Grippers are bolted to this disc, the last piece of a robot arm.

Datum: the last reducer's output face; z toward the tool.
- Reducer output: pilot 50 mm, 5 high; 12 M10 threads on an 80 circle, first at 15°; an 8 mm dowel, 10 mm into this piece, at radius 57 and 30°. The reducer's case ends at z = -3.
- Tool side to ISO 9409-1-160-11-M12 at z = 28: eleven M12 threads and one 12 mm dowel hole, 30° apart on a 160 circle, the dowel hole on the -y side; recess 100 H7. Tools lie flat on the face.
- A zeroing pin finds a conical notch in the rim at radius 100, z = 17, on the -x side.
- Load: 300 kg, centred 240 mm in front and 270 mm aside; 2,500 N m peak about the axis.
- Tools are changed often; coolant mist. Yearly need: 800.

Frequent tool changes wear threads and the centring recess, so I choose C45 steel over aluminium and blacken it against light rust. Everything is round about one axis: turn it, then drill, tap and ream.

The 100 mm recess goes 18 mm deep and leaves a 10 mm floor for the reducer's screws. Their heads are 10 mm high, so they end 8 mm below the tool face. On the 80 mm circle they clear the recess wall by 2 mm.

Outside the recess the disc keeps its full 28 mm. The reducer's case stands still only 3 mm behind it, and a screw that came out of the turning disc could run into the case, so I make the M12 threads blind. They are 18 mm deep, one and a half times their diameter: in C45 a screw breaks before such a thread strips. The tap drill and its point go 8.3 mm further, which leaves a floor of 1.7 mm. A tool's screws must reach no more than 18 mm into the disc, or they bottom before they clamp the tool. The tool's dowel hole goes right through, so a stuck pin can be driven out once the disc is off the reducer.

The rim is 200 mm across, which puts the zeroing notch at radius 100. Its first 6 mm are 190 mm across.

The model, in CadQuery:

```python
"""Tool flange."""

import math
import cadquery as cq

FLANGE_OUT = 240
LEAD_IN = 0.5
REAM_ROOM = 2  # drilled under a blind reamed hole
PITCH = {12: 1.75}
CLEARANCE = {10: 11}


def polar(radius, angle):
    return radius * math.cos(math.radians(angle)), radius * math.sin(math.radians(angle))


def circle_of(count, diameter, start=None):
    """Evenly spaced spots; the first lies half a step from the x axis, or at start."""
    return [polar(diameter / 2, (180 / count if start is None else start) + 360 * k / count) for k in range(count)]


DOWEL_HALF = 10
A6_GEAR_OUT = 34
A6_GEAR_TAPS = circle_of(12, 80)
A6_GEAR_DOWELS = [polar(57, 30)]
WRIST_PILOT = 50
A6_SEAT = 178
A6_GAUGE_Y = 229
FLANGE_T = FLANGE_OUT - A6_SEAT - A6_GEAR_OUT
FLANGE_SPOTS = circle_of(12, 160, -90)
TOOL_THREAD = 18  # blind, so that no tool screw comes out toward the reducer's case

# (radius, z), with a lead-in on each outer edge
profile = [
    (95 - LEAD_IN, 0),
    (95, LEAD_IN),
    (95, 6),
    (100 - LEAD_IN, 6),
    (100, 6 + LEAD_IN),
    (100, FLANGE_T - LEAD_IN),
    (100 - LEAD_IN, FLANGE_T),
    (50 + LEAD_IN, FLANGE_T),
    (50, FLANGE_T - LEAD_IN),
    (50, 10),
    (WRIST_PILOT / 2 + LEAD_IN, 10),
    (WRIST_PILOT / 2, 10 - LEAD_IN),
    (WRIST_PILOT / 2, LEAD_IN),
    (WRIST_PILOT / 2 + LEAD_IN, 0),
]
flange = cq.Workplane("XZ").polyline(profile).close().revolve(360, (0, 0), (0, 1))

# Under a blind thread the tap drill goes three pitches further.
flange = (
    flange
    .faces(">Z").workplane(origin=(0, 0, FLANGE_T))
    .pushPoints(A6_GEAR_TAPS).hole(CLEARANCE[10])
    .faces(">Z").workplane(origin=(0, 0, FLANGE_T))
    .pushPoints(FLANGE_SPOTS[1:]).hole(12, TOOL_THREAD)
    .faces(">Z").workplane(origin=(0, 0, FLANGE_T))
    .pushPoints(FLANGE_SPOTS[1:]).hole(12 - PITCH[12], TOOL_THREAD + 3 * PITCH[12])
    .faces(">Z").workplane(origin=(0, 0, FLANGE_T))
    .pushPoints(FLANGE_SPOTS[:1]).hole(12)
)

# The zeroing pin finds the bottom of this cone.
notch = (
    cq.Workplane("XY", origin=(-100, 0, A6_GAUGE_Y - A6_SEAT - A6_GEAR_OUT))
    .polyline([(0, 0), (0, 3), (2, 1), (4, 1), (4.6, 0)]).close()
    .revolve(360, (0, 0), (1, 0))
)

# For half of a wrist dowel.
dowel_holes = (
    cq.Workplane("XY").pushPoints(A6_GEAR_DOWELS).circle(8 / 2).extrude(DOWEL_HALF)
    .union(
        cq.Workplane("XY").pushPoints(A6_GEAR_DOWELS)
        .circle((8 - 0.3) / 2).extrude(DOWEL_HALF + REAM_ROOM)
    )
)

result = flange.cut(notch).cut(dowel_holes)
```
